When a locked bottle box is lifted by the handle on its lid, this wall passes 135 N from the lid's top panel down to the lock. The wall's core is 217 mm long and 52.5 mm high, and the lid is 191 mm square inside. The top panel is 12 mm thick and flush with the upper edge. Its outer rim is a lip 4.5 mm thick, mitred at 45 degrees; below the lip it is 190.8 mm square. The lid's side walls, 13 mm thick, are mitred for their outer 4.5 mm and then square. Flush in the lower edge sits a catch plate, 50.8 x 8 mm with round ends and 2 mm thick, centred 6.5 mm inside the outer face. Three 2.5 x 16 mm screws hold it, at the middle and 20 mm to each side. The lock pulls on its two hooks, centred 6.75 mm to each side of the middle. A 1.5 mm show face covers the outside; 200 a year.

The pull enters from the top panel and leaves through three screws, so the wall needs a good glue face above and sound wood for threads below. Plain mahogany, 13 mm thick, gives both.

The upper edge is mitred for 4.5 mm and then has a level seat for the panel's lip. Below the seat, the panel's square side lies against the inner face for 7.5 mm. That face takes the lift in shear: 135 / (191 x 7.5) = 0.09 MPa.

The catch plate's recess is 51.3 x 8.5 mm and 2 mm deep, with round ends that a cutter leaves by itself. It keeps 2.25 mm of wood on each side. Pilots of 1.8 mm, 17 mm deep, let each screw 14 mm into the wood, about 10 mm of it thread. The hooks stand close to the middle screw, so it takes most of the pull. It could take all 135 N: with mahogany at 0.45 of water's density, the usual formula for wood screws in side grain gives 108 x 0.45² x 2.5 x 10 = 550 N to pull it out.

The ends are mitred for 4.5 mm and stepped back to 13.1 mm, so the side walls seat squarely in the clamps.

The part in CadQuery (millimetres):

```python
"""Lid front, lying on its outer face: x along the wall, y up from its lower edge, z in from the outer face."""

import cadquery as cq

WIDTH = 220
LID_H = 54
VENEER = 1.5
WALL, MITRE = 13, 4.5  # core boards and their rebated mitres
FIT = 0.1  # glue line
LET_IN = 0.25  # room round brassware in its recess
CORE = WIDTH - 2 * VENEER
REBATE = WALL + FIT
LID_WALL_H = LID_H - VENEER
LOCK_W = 50.8
STRIKE_W = 8
STRIKE_T = 2
STRIKE_SCREWS = (-20, 0, 20)
STRIKE_PILOT = 1.8
STRIKE_PILOT_DEPTH = 17


def board(height, shoulder):
    """A wall with a mitred lip at each end and a square shoulder behind it."""
    end = CORE / 2
    half = [(end, 0), (end - MITRE, MITRE), (end - shoulder, MITRE), (end - shoulder, WALL)]
    return (
        cq.Workplane("XZ")
        .polyline(half + [(-x, z) for x, z in reversed(half)])
        .close()
        .extrude(-height)
    )


def lid_wall(shoulder):
    # mitre and seat for the top
    seat = (
        cq.Workplane("YZ", origin=(0, LID_WALL_H, 0))
        .polyline([(0, 0), (0, WALL), (-MITRE, WALL), (-MITRE, MITRE)])
        .close()
        .extrude(CORE, both=True)
    )
    return board(LID_WALL_H, shoulder).cut(seat)


# strike
strike = (
    cq.Workplane("XZ", origin=(0, 0, WALL / 2))
    .slot2D(LOCK_W + 2 * LET_IN, STRIKE_W + 2 * LET_IN)
    .extrude(-STRIKE_T)
)
pilots = (
    cq.Workplane("XZ", origin=(0, 0, WALL / 2))
    .pushPoints([(x, 0) for x in STRIKE_SCREWS])
    .circle(STRIKE_PILOT / 2)
    .extrude(-STRIKE_PILOT_DEPTH)
)

result = lid_wall(REBATE).cut(strike).cut(pilots)
```
